Two track rollers share one fixed axle, and this part keeps their bearings apart.
- Axle: 15 mm, with an M12 nut at its end tightened to 30 N m, which clamps the whole stack with about 12.5 kN.
- The inner rings on both sides have a 15 bore and are 21.4 outside. Their facing ends are 76 apart.
- The track's guide lugs pass between the rollers, with their tips 15 mm from the axle's centre.
- Only the inner rings may be touched; the outer rings and seals turn.
- Wet, gritty surroundings.
- 400 a year.

This is a spacer under steady compression, with a track passing close over it. I turn it from aluminium 6061-T6 to 20 outside, 15.2 inside and 76 long, and anodise it.

The outside diameter is the real choice. At 20 it stays within the 21.4 inner rings, so it can't rub on a seal, and it leaves 5 mm to the tips of the lugs. The bore slides over the axle with 0.2 of play.

The wall must carry 12.5 kN. Its section is 133 mm², or 94 MPa. At the end faces, my 0.3 chamfer outside and the inner rings' own 0.6 corners at the bore take some of the width. Contact from 16.2 to 19.4 across is left, which is 89 mm², and the stress is 140 MPa, under 60% of the alloy's 240 MPa minimum yield. Both ends are faced, because they set the bearings square.

The model, in OpenSCAD:

```openscad
// Roller sleeve.

$fn = 96;

IDLER_LIP = 38;
outside = 20;
bore = 15.2;
length = 2 * IDLER_LIP;
ends = 0.3;
mouths = 0.3;

// The half section of a turned piece, with lead-ins outside (ends) and in the bore (mouths).
module half_section() {
    polygon([
        [outside / 2 - ends, 0],
        [outside / 2, ends],
        [outside / 2, length - ends],
        [outside / 2 - ends, length],
        [bore / 2 + mouths, length],
        [bore / 2, length - mouths],
        [bore / 2, mouths],
        [bore / 2 + mouths, 0]
    ]);
}

rotate_extrude() half_section();
```
